A robot arm's joint needs a hollow shaft between its motor and its 60:1 gear; with seven joints an arm, that is 140 a year. From the housing's rear face forward it carries: a 12 mm bearing, whose outer ring sits inside the shaft from 2 to 5.5 mm; an encoder magnet with a 15 mm bore, ending at 6 mm; the motor's rotor, bore 17.03 mm, from 6 to 13.5 mm; a 17 x 23 x 4 mm ball bearing from 17 to 21 mm, in a wall with a 21.5 mm hole just behind it; and the gear's wave generator, bore 14 mm, which bears on that ring and ends at 26 mm. A 9 mm cable tube runs through the middle and turns at a different speed. The shaft passes 0.75 N m at 1,800 rpm in a closed housing.

The cable tube is 9 mm, so an 11 mm bore leaves 1 mm all round. That makes the thinnest walls 1.5 mm. At the wave generator, 14/11 mm, 0.75 N m causes about 2 N/mm² of shear, so strength isn't the question; 7075-T6 is chosen as a light, hard aluminium that holds press fits.

One 18.6 mm collar does two jobs: the rotor stops against its rear side, the ball bearing's inner ring against its front. It is low enough to touch only the inner ring and to clear the 21.5 mm hole. The bearing seat ends 0.2 mm short of the ring's face, so that the wave generator clamps the ring and not the shaft's step. That generator is pressed on with 0.03 mm, while rotor and magnet are bonded.

Everything is round, so the shaft is turned and bored from bar, then anodised.

The part in CadQuery (millimetres):

```python
"""Rotor shaft."""

import cadquery as cq

K5 = 0.007
N7 = -0.015
LEAD = 0.3
STACK_Z = 6
STACK_END = 13.5
WEB_Z = 16
WEB_END = 21
WAVE_END = 26

# (diameter, z) corners
ROTOR_SHAFT = [
    (12 + N7, 2 + LEAD),
    (12 + N7 + 2 * LEAD, 2),
    (15 - 2 * LEAD, 2),
    (15, 2 + LEAD),
    (15, STACK_Z),
    (17 - 2 * LEAD, STACK_Z),
    (17, STACK_Z + LEAD),
    (17, STACK_END),
    (18.6, STACK_END),
    (18.6, WEB_Z + 1),
    (17 + K5, WEB_Z + 1),
    (17 + K5, WEB_END - 0.2 - LEAD),
    (17 + K5 - 2 * LEAD, WEB_END - 0.2),
    (14.03, WEB_END - 0.2),
    (14.03, WAVE_END - LEAD),
    (14.03 - 2 * LEAD, WAVE_END),
    (11, WAVE_END),
    (11, 5.5),
    (12 + N7, 5.5),
]

result = (
    cq.Workplane("XZ")
    .polyline([(d / 2, z) for d, z in ROTOR_SHAFT])
    .close()
    .revolve(360, (0, 0), (0, 1))
)
```
